A robot's floor track stands on two parallel box beams, 120 wide and 160 high, with their inner faces 860 mm apart. We need the piece that ties them together at each pair of feet. Heights count from the beams' underside. Its top must lie at 140, where a cover support 50 wide and 850 long stands along it. It may not hang below the beams, whose corners are rounded to 16 mm.

The feet stand outside the beams, with their jack screws 102 mm outside the rail. One rail's load and the bed's own weight can put 22 kN on a foot, so each end of the tie sees a moment of 2.2 kN m. A person on the cover adds 1 kN at mid-span. The bed is stress-relieved in a furnace after welding. The halls are dry and dusty. Each track has eight, which makes 1,200 a year.

The moment from the outboard feet decides the section, since the person adds only about 0.2 kN m. A closed tube resists bending and twist, and can be welded all round. I take S235 hollow section, 100 wide, 120 high and 5 thick. With its rounded corners its section modulus is about 69,900 mm³, so 2.2 kN m gives 31 MPa.

With its top at 140, the 120 height leaves 20 mm to the beam's upper and lower edges. The ends therefore meet the flat of the beam's side, clear of the 16 mm corners. The 100 width leaves 25 mm on each side of the cover support for its weld.

Both ends are sawn square at 860 mm. The welds seal them, and at about 600 °C in the furnace the air in a tube without a vent would press on walls and welds with some 2 bar. An 8 mm hole at mid-length lets it out. It sits halfway up one side, where bending hardly stresses the wall, and is drilled before welding. In the dry halls it can stay open. At 1,200 a year, a saw and a drill are the only machines the part sees before welding. It is painted with the finished bed.

The model, in CadQuery:

```python
"""Cross member."""

import cadquery as cq

BEAM_W = 120
BEAM_X = 490
BEAM_IN = BEAM_X - BEAM_W / 2
CROSS_W = 100
CROSS_H = 120
CROSS_WALL = 5
VENT_D = 8


def box_tube(w, h, wall, length):
    """A hollow section (EN 10219) along y, about its own middle."""
    outer = cq.Workplane("XY").box(w, length, h).edges("|Y").fillet(2 * wall)
    inner = cq.Workplane("XY").box(w - 2 * wall, length, h - 2 * wall).edges("|Y").fillet(wall)
    return outer.cut(inner)


def make_cross_member():
    return (
        box_tube(CROSS_W, CROSS_H, CROSS_WALL, 2 * BEAM_IN)
        .faces(">X")
        .workplane(origin=(0, 0, 0))
        .hole(VENT_D, 2 * CROSS_WALL)  # vents the welded tube in the stress-relief furnace
    )


result = make_cross_member()
```
